An electrical cabinet has thin sheet walls, too thin to hold the screws of its lid. Design the strip that gives the lid its threads along one long wall. Datum: the middle of that wall, its inner face and its top edge.
- The lid lies flat on the wall's top edge. Its three M4 countersunk screws sit 10 mm in from the inner face, at -720, 0 and 720 mm along it, and reach 8 mm below the lid.
- The cabinet's end walls are 1,534 mm apart inside.
- Electronics are lowered in from above: stay within 30 mm of the wall.
- Someone may kneel on the lid, which puts 0.5 kN on this strip.
- The lid comes off at every service.
- 80 strips a year.

A lid that is removed often needs real thread depth. S235 at 8 mm gives M4 two diameters, and takes the full reach of the screws. The strip is laser-cut, 1,532 x 20 mm, and welded inside the wall with its top level with the edge, so the lid rests on both.

The 20 mm width puts the screws on its centreline and stays well inside the 30 mm left by the electronics. A length 2 mm under the cabinet's inner width lets it drop in before welding.

If the welds are stitches 300 mm apart, a knee between two of them gives 500 x 300/4 = 37.5 N m and 176 MPa, below 235. The three threads are tapped in a jig after welding, so that distortion does not shift them away from the lid's holes.

The model, in FreeCAD:

```python
"""Lid bar. x runs along the wall; the origin is the middle of the underside, 10 in from the wall's inner face and 8 below its top edge."""

import FreeCAD as App
import Part
from FreeCAD import Vector

WIDTH = 1800
SIDE = WIDTH / 2
BEAM_W = 120
INNER = SIDE - BEAM_W
SEAM = 2
CABINET_T = 3
SHIM = (50, 50, 10)
TUB_Y = INNER - SHIM[2]
LID_BAR, LID_SCREWS = (2 * (TUB_Y - CABINET_T) - SEAM, 20, 8), (-720, 0, 720)


def holes(points, diameter, z0, z1):
    return [Part.makeCylinder(diameter / 2, z1 - z0, Vector(x, y, z0)) for x, y in points]


piece = Part.makeBox(*LID_BAR, Vector(-LID_BAR[0] / 2, -LID_BAR[1] / 2, 0))
piece = piece.cut(holes([(y, 0) for y in LID_SCREWS], 4, 0, LID_BAR[2]))

result = piece
Part.show(result)
```
